The brake pedal of a small industrial tractor hangs from a pivot behind the bulkhead. Design what holds that pivot; 150 are needed a year.

- Datum: the pivot axis, which is level and crosswise. The bulkhead's flat steel face is upright, 84 mm ahead, and stays flat to 70 mm above the axis.
- The pedal turns on a shoulder screw with a 12 × 10 mm shoulder and an M10 thread 16 mm long. A thin nut, 5 mm high, locks it from behind.
- The pedal's middle plane is 5 mm from the face that the shoulder seats on.
- A push rod's clevis moves beside the pedal. Keep clear from 60 mm below the axis.
- A hard stamp of 1 kN on the pedal pulls the pivot away from the bulkhead with 2.9 kN.
- Dry cab, muddy boots.

The pull runs almost straight away from the bulkhead, so a single flat plate standing on edge can take it in tension. I cut it from 10 mm S235 and weld its root to the bulkhead.

Thickness follows from the screw: 10 mm of plate and the 5 mm nut use 15 of its 16 mm of thread. The hole is tapped M10, so the shoulder seats hard on the plate and the nut only locks.

The pedal's plane lies 10 mm from the plate's own middle, so 2.9 kN also bends it with 29 N·m. Across the eye, 36 mm wide less the hole, that makes about 67 MPa, plus 11 in tension. The flanks widen to a 72 mm root, from 32 mm below the axis to 40 above, which keeps the weld long and stays clear of the clevis.

The part in CadQuery (millimetres):

```python
"""Pedal bracket, drawn lying flat: z runs along the pivot axis, x points ahead to the bulkhead and y points up."""

import math
import cadquery as cq

LEVER_T = 10
PANEL_T = 6
BULKHEAD_X = 880
PEDAL_PIVOT = (790, 980)


def eye_and_root(root_a, root_b, radius):
    """A lug: an eye at the origin, with straight flanks to the two ends of its root."""
    hand = math.copysign(1, root_a[0] * root_b[1] - root_a[1] * root_b[0])
    angles = [math.atan2(y, x) + way * math.acos(radius / math.hypot(x, y)) for (x, y), way in ((root_a, -hand), (root_b, hand))]
    a, b = [(radius * math.cos(angle), radius * math.sin(angle)) for angle in angles]
    away = (cq.Vector(*root_a).normalized() + cq.Vector(*root_b).normalized()) * -1
    return (
        cq.Workplane("XY")
        .moveTo(*a)
        .lineTo(*root_a)
        .lineTo(*root_b)
        .lineTo(*b)
        .threePointArc(away.normalized() * radius, a)
        .close()
    )


def lug(root_a, root_b, radius, hole, thickness):
    return (
        eye_and_root(root_a, root_b, radius)
        .moveTo(0, 0)
        .circle(hole / 2)
        .extrude(thickness)
    )


def make_pedal_bracket():
    root = BULKHEAD_X - PANEL_T - PEDAL_PIVOT[0]
    return lug((root, -32), (root, 40), 18, 10, LEVER_T)


result = make_pedal_bracket()
```
